The rearmost piece of a servo motor keeps coolant and knocks away from the encoder, and carries the encoder's cable socket. Depths run rearward from the cover's own foot; heights are above the motor's axis.
- Seat on the motor: 90 mm square with corners cut by 9, plus a tongue 44 wide rising to 60.5. A flat gasket lies between. Four M4 threads on a 100 circle at 45°.
- Inside: an encoder 74 across; its folded wires reach 35.4 back.
- Socket, pointing up: flange 38.1 square on a gasket, four M3 screws on a 29.4 square, tail 28.6 across and 8 deep.
- At most 60 long.
- IP65: no screw may open a path inward.
- The motor gets set down on this end.
- 4,000 a year.

A thin cup with a square tower on top is a natural die casting. I take A380 with 3 mm walls, and mill only the two gasket faces.

The socket's 38.1 flange sets the length: 39 mm gives it a flat seat. The cup is then 36 deep, just enough for the wires, and 86 across outside. That leaves about 3 mm round the encoder.

The tower is 42 wide and milled flat at 59.5. Its roof is 3.5 thick in the middle and 7.5 along both sides, where the socket's screws go. Their threads are 4.6 deep and end blind, so no water follows them in.

The foot is a 4 mm flange that follows the seat, with 4.5 holes for the M4 screws outside the cup's wall. Outer walls draft by 1° and the inside by 1.5°, so that the casting leaves its die.

The part in build123d (millimetres):

```python
"""Encoder cover."""

import math
from build123d import *

STOCK = 0.6
DRAFT, CORE_DRAFT = 1, 2
PITCH = {2.5: 0.45, 3: 0.5, 4: 0.7, 5: 0.8, 6: 1, 8: 1.25}
TAP_DRILL = {2.5: 2.05, 3: 2.5, 4: 3.3, 5: 4.2, 6: 5, 8: 6.8}
CLEAR = {2.5: 2.9, 3: 3.4, 4: 4.5, 5: 5.5, 6: 6.6, 8: 9}
DRILL_POINT = 140
PAD_W = 90
PAD_CORNER = 9
TOWER_W = 42
TOWER_Y = 59.5
CAP_L = 39
CAP_D = 86
CAP_WALL = 3
CAP_FLANGE_T = 4
TOWER_ROOF, TOWER_RIBS, TOWER_RIB_GAP = 3.5, 7.5, 23  # the roof, and the ribs under it that take the receptacle's screws
CAP_PCD = 100
CAP_M = 4
CAP_ANGLES = (45, 135, 225, 315)
TOWER_THREAD = 4.6
SIGNAL = dict(flange=38.1, t=3, pitch=29.4, screw=3, hole=3.1, thread=31.75, tpi=18, high=21.5, tail_d=28.6, tail=8, pin_d=1.6, pin_tail=11,
              pins=[(0, 0, 1), (5, 90, 4), (10, 15, 12)])
TAIL_PLAY = 1


def polar(r, angle):
    return (r * math.cos(math.radians(angle)), r * math.sin(math.radians(angle)))


def circle_of(pcd, angles):
    return [polar(pcd / 2, angle) for angle in angles]


def square_of(pitch):
    return [(sx * pitch / 2, sy * pitch / 2) for sx, sy in ((1, 1), (-1, 1), (-1, -1), (1, -1))]


def slope(depth, angle):
    return depth * math.tan(math.radians(angle))


def section(points):
    """Half section of a round piece, from (r, z) or (r, z, fillet radius)."""
    with BuildSketch(Plane.XZ) as half:
        Polygon(*[point[:2] for point in points], align=None)
        for r, z, radius in (point for point in points if len(point) == 3):
            fillet(half.vertices().sort_by_distance((r, z, 0))[0], radius)
    return half.sketch


def blind_hole(d, depth):
    """A drilled hole from z = 0 down, with the drill's point."""
    with BuildPart() as hole:
        revolve(section([(0, 0), (d / 2, 0), (d / 2, -depth), (0, -depth - slope(d / 2, 90 - DRILL_POINT / 2))]))
    return hole.part


def drill_depth(m, thread):
    return thread + 2 * PITCH[m]


def tapped_hole(m, thread):
    with BuildPart() as hole:
        add(blind_hole(TAP_DRILL[m], drill_depth(m, thread)))
        Cylinder(m / 2, thread, align=(Align.CENTER, Align.CENTER, Align.MAX))
    return hole.part


def inside_corners(part):
    """The sharp hollow edges of a casting or moulding, which get a radius."""
    normals = {}
    for face in part.faces():
        for edge in face.edges():
            normals.setdefault(edge, []).append(face.normal_at(edge @ 0.5))
    return [edge for edge, (one, *other) in normals.items()
            if other and one.get_angle(other[0]) > 10 and part.is_inside(edge @ 0.5 + (one - other[0]).normalized() * 0.05)]


def pad_outline(z, inset=0):
    """Outline of the encoder's seat, its gasket and its cover's flange."""
    with BuildSketch(Plane.XY.offset(z)) as outline:
        Rectangle(PAD_W - 2 * inset, PAD_W - 2 * inset)
        chamfer(outline.vertices(), PAD_CORNER)
        Rectangle(TOWER_W + 2 - 2 * inset, TOWER_Y + 1 - inset, align=(Align.CENTER, Align.MIN))
        fillet(outline.vertices(), 2)
    return outline.sketch


TOWER_TOP = Plane(origin=(0, TOWER_Y, CAP_L / 2), x_dir=(-1, 0, 0), z_dir=(0, 1, 0))


def cap_outline(z, wall=0):
    """Round cup with the connector's tower on top."""
    with BuildSketch(Plane.XY.offset(z)) as outline:
        Circle(CAP_D / 2 - wall)
        Rectangle(TOWER_W - 2 * wall, TOWER_Y - TOWER_RIBS if wall else TOWER_Y + 1, align=(Align.CENTER, Align.MIN))
        Rectangle(TOWER_RIB_GAP, TOWER_Y - TOWER_ROOF, align=(Align.CENTER, Align.MIN))
        fillet(outline.vertices(), 1.9 if wall else 2.5)
    return outline.sketch


def encoder_cover_casting():
    with BuildPart() as room:
        extrude(cap_outline(-STOCK, CAP_WALL), amount=CAP_L - CAP_WALL + STOCK, taper=1.5)
        fillet(room.faces().sort_by(Axis.Z)[-1].edges(), 1)
    with BuildPart() as casting:
        extrude(cap_outline(-STOCK), amount=CAP_L + STOCK, taper=DRAFT)
        fillet(casting.faces().sort_by(Axis.Z)[-1].edges(), 1)
        extrude(pad_outline(-STOCK, -0.2), amount=CAP_FLANGE_T + STOCK, taper=CORE_DRAFT)
        fillet(inside_corners(casting.part), 0.6)
        add(room.part, mode=Mode.SUBTRACT)
    return casting.part


with BuildPart() as cover:
    add(encoder_cover_casting())
    split(bisect_by=Plane.XY)
    split(bisect_by=TOWER_TOP, keep=Keep.BOTTOM)
    with Locations(*circle_of(CAP_PCD, CAP_ANGLES)):
        Hole(CLEAR[CAP_M] / 2)
    with Locations(TOWER_TOP):
        Hole(SIGNAL["tail_d"] / 2 + TAIL_PLAY / 2, TOWER_RIBS + 2)
        with Locations(*square_of(SIGNAL["pitch"])):
            add(tapped_hole(SIGNAL["screw"], TOWER_THREAD), mode=Mode.SUBTRACT)

result = cover.part
```
